- Inner half of a walking toy's left leg. It closes against the outer half and clamps the link that hangs on the cranks.
- Datum: x = 0 at the seam, outward positive; y back; z from the sole.
- Link: 4 mm thick, centred on the seam, 11 mm wide, from z = 53.5 upward. 4 mm spigots of the outer half pass through it at y = 0, z = 59 and 79.
- Third spigot at x = 0, y = -1, z = 29. 2.3 x 8 mm screws enter all three from the inner side.
- Crank: sweeps 9.6 mm radius about y = 0, z = 94.5, inward from x = -2.2.
- Front trim: tabs 4 mm wide, half of each (2 mm) on this side, at y/z = -19.3/71.3, -21.8/54.5 and -18/27.
- Foot: top at z = 17.5.
- Pelvis, at its closest: x = -17.4 at z = 67, -9 at 77.6, -7.4 from 85.5 up. Edge of the waist's opening: x = -6.2 from z = 93 up.
- A 70 N sideways push on the sole loads the link with 276 N at z = 59.
- 100,000 a year.

The pelvis decides the outline. The shin can be 11.7 mm deep, but the thigh steps in between z = 67 and 76.5 to 6.3 mm, so it passes the pelvis with at least 1.1 mm to spare. It narrows to 5.4 mm at the hip to clear the waist.

The piece is an ABS moulding with 1.6 mm walls, open toward the seam so that it needs no slide. The gate is at the back of the calf.

Three screw tubes stand inside, 7.4 mm across. The upper two end at x = -2 mm and press on the link, so the screws clamp it directly. The 276 N bears on about 29 mm² of tube end, or 9.5 MPa. Recesses in the tubes take the spigots and line up the halves.

A round opening of 20.8 mm at the hip clears the crank's sweep by 0.7 mm. Half-slots in the front edge trap the trim's tabs when the leg closes. Two raised pads on the shin are styling.

The model, in FreeCAD:

```python
"""Left leg inner."""

import FreeCAD as App
import Part
from FreeCAD import Vector
from math import atan2, copysign, cos, radians, tan

YZ = App.Placement(Vector(), App.Rotation(Vector(0, 1, 0), Vector(0, 0, 1), Vector(1, 0, 0)))
XZ = App.Placement(Vector(), App.Rotation(Vector(1, 0, 0), 90))

WALL = 1.6
CORE_DRAFT = 0.6
CLEAR_D = 2.5
TUBE_D = 7.4
WELL_D = 4.8
SPIGOT_D, SPIGOT_RISE, WELL_FLOOR = 4, 0.8, 1.5
SCREW_SEAT = SPIGOT_RISE + WELL_FLOOR
THROW = 5
BEARING_D = 9.4
HIP_Z = 94.5
DECK_Z = 17.5
LEG = [(14, 8), (17, 36, 10), (17, 55, 10), (13, 70, 10), (13, 86, 10), (10.3, 106.2, 11), (-9.6, 106.2, 11), (-13.6, 87), (-17.6, 78), (-21, 64.5), (-22.5, 44.5), (-18, 37), (-18, 8)]
LEG_IN, THIGH_IN, FLARE_Z, LEG_BEVEL = 11.7, 6.3, (67.4, 76.5), 2.4
HOOD_HALF = 5.4  # the leg's top is a hood round the crank, which never leaves the waist
LEG_SCREWS = [(0, 79), (0, 59), (-1, 29)]
LINK_THICK = 4
LINK_WIDTH = 11
TAB_HALF = 2
KNEE_TABS = [(-19.3, 71.25, 75.9), (-21.75, 54.5, 85.7)]  # middle and direction of the wall there
ROLL_TAB = (-18, 27, 90)
SHIN_PADS, SHIN_PAD_Y, SHIN_PAD_RISE = [(20.5, 33), (33.6, 46.5)], (-10, 6), 1.6


def outline(corners, inset=0.0):
    """A closed wire through corners (u, v) or (u, v, radius), its sides moved in by inset."""
    points = [Vector(c[0], c[1], 0) for c in corners]
    hand = copysign(1, sum(a.cross(b).z for a, b in zip(points, points[1:] + points[:1])))
    turns = []
    for k, corner in enumerate(corners):
        into = (points[k] - points[k - 1]).normalize()
        out = (points[(k + 1) % len(points)] - points[k]).normalize()
        turn = atan2(into.cross(out).z, into.dot(out))
        inward = Vector(-into.y - out.y, into.x + out.x, 0).normalize() * hand
        point = points[k] + inward * (inset / cos(turn / 2))
        if len(corner) < 3 or not corner[2]:
            turns.append((point, None, point))
            continue
        convex = copysign(1, turn * hand)
        radius = max(corner[2] - inset * convex, 0.2)
        reach = radius * tan(abs(turn) / 2)
        middle = point + inward * (convex * radius * (1 / cos(turn / 2) - 1))
        turns.append((point - into * reach, middle, point + out * reach))
    edges = []
    for (start, middle, end), (following, _, _) in zip(turns, turns[1:] + turns[:1]):
        if middle is not None:
            edges.append(Part.Arc(start, middle, end).toShape())
        if (following - end).Length > 1e-6:
            edges.append(Part.LineSegment(end, following).toShape())
    return Part.Wire(edges)


def oblong(u0, u1, v0, v1, radius=0):
    return [(u0, v0, radius), (u1, v0, radius), (u1, v1, radius), (u0, v1, radius)]


def stepped(plane, corners, *levels):
    """A solid through an outline at levels (height, inset) over a plane."""
    wires = [outline(corners, inset).translated(Vector(0, 0, height)) for height, inset in levels]
    solid = Part.makeLoft(wires, True, True)
    solid.Placement = plane
    return solid


def pad(plane, corners, start, end, grow, draft, bevel=0.0, parting=None):
    """An outline extruded from start to end. It has its size at the parting (or the start) and narrows toward the end, where its edge may be bevelled."""
    way = copysign(1, end - start)
    origin = start if parting is None else parting

    def level(height, more=0):
        return height, way * (height - origin) * tan(radians(draft)) - grow + more

    levels = [level(start)]
    if bevel:
        levels.append(level(end - way * bevel))
    levels.append(level(end, bevel))
    return stepped(plane, corners, *levels)


def two_way(plane, corners, depth, draft=1.0):
    """An outline extruded to both sides of its plane, which is the parting."""
    inset = depth * tan(radians(draft))
    return stepped(plane, corners, (-depth, inset), (0, 0), (depth, inset))


def post(point, d, length, draft=CORE_DRAFT):
    """A round post or hole along -x, d across at the start and narrowing by the draft."""
    return Part.makeCone(d / 2, d / 2 - length * tan(radians(draft)), length, point, Vector(-1, 0, 0))


def beyond(point, normal):
    """All that lies past a point in the direction of a normal."""
    box = Part.makeBox(400, 400, 200, Vector(-200, -200, 0))
    box.Placement = App.Placement(point, App.Rotation(Vector(0, 0, 1), normal))
    return box


def tube(point, length):
    return post(point, TUBE_D, length, -CORE_DRAFT)


def well(point, length):
    recess, flare = SPIGOT_D / 2 + 0.08, tan(radians(CORE_DRAFT))
    profile = [(0, 0), (recess + 0.03, 0), (recess, SPIGOT_RISE), (CLEAR_D / 2, SPIGOT_RISE), (CLEAR_D / 2 + 0.02, SCREW_SEAT),
               (WELL_D / 2, SCREW_SEAT), (WELL_D / 2 + (length - SCREW_SEAT) * flare, length), (0, length), (0, 0)]
    face = Part.Face(Part.makePolygon([Vector(r, 0, h) for r, h in profile]))
    solid = face.revolve(Vector(0, 0, 0), Vector(0, 0, 1), 360)
    solid.Placement = App.Placement(point, App.Rotation(Vector(0, 0, 1), Vector(-1, 0, 0)))
    return solid


def leg_joints():
    """The first two screws pass through the link and clamp it."""
    return [Vector(-LINK_THICK / 2 if k < 2 else 0, y, z) for k, (y, z) in enumerate(LEG_SCREWS)]


def leg_body(grow=0.0):
    """The inner half of a leg, or with a negative grow the room in it."""
    depth, lean = LEG_IN + grow, tan(radians(CORE_DRAFT))
    body = pad(YZ, LEG, 1 if grow else 0, -depth, grow, 1, LEG_BEVEL + grow * 0.5, parting=0)
    body = body.cut(beyond(Vector(0, 0, DECK_Z - grow), Vector(-lean, 0, -1)))
    low, high = FLARE_Z
    thigh = [(-20, low - (20 - LEG_IN) * (high - low) / (LEG_IN - THIGH_IN)), (-THIGH_IN, high), (-HOOD_HALF, HIP_Z), (-HOOD_HALF, 120), (-20, 120)]
    body = body.cut(pad(XZ, thigh, -30, 30, -grow, 0))
    for ends in SHIN_PADS:
        body = body.fuse(pad(YZ, oblong(*SHIN_PAD_Y, *ends, 2), 0.2 - depth, -depth - SHIN_PAD_RISE, grow, 3))
    return body


def trim_tab(y, z, angle, grow):
    """A tab through the leg's front wall, in the wall's own frame."""
    wall = YZ * App.Placement(Vector(y, z, 0), App.Rotation(Vector(0, 0, 1), angle))
    return two_way(wall, oblong(-2 - grow, 2 + grow, -WALL - 0.6, 1), TAB_HALF + grow)


def make_left_leg_inner():
    joints = leg_joints()
    room = leg_body(-WALL)
    for k, joint in enumerate(joints):
        room = room.cut(tube(joint + Vector(0 if k < 2 else 1, 0, 0), 14))
    leg = leg_body().cut(room)
    for joint in joints:
        leg = leg.cut(well(joint, 14))
    leg = leg.cut(post(Vector(1, 0, HIP_Z), 2 * THROW + BEARING_D + 1.4, THIGH_IN + 2, 1))  # room for the crank
    leg = leg.cut(pad(YZ, oblong(-LINK_WIDTH / 2, LINK_WIDTH / 2, HIP_Z, 110), 1, -LINK_THICK / 2 - 0.2, 0.2, 1, parting=0))  # for the link
    for tab in (*KNEE_TABS, ROLL_TAB):
        leg = leg.cut(trim_tab(*tab, 0.08))
    return leg.removeSplitter()


result = make_left_leg_inner()
Part.show(result)
```
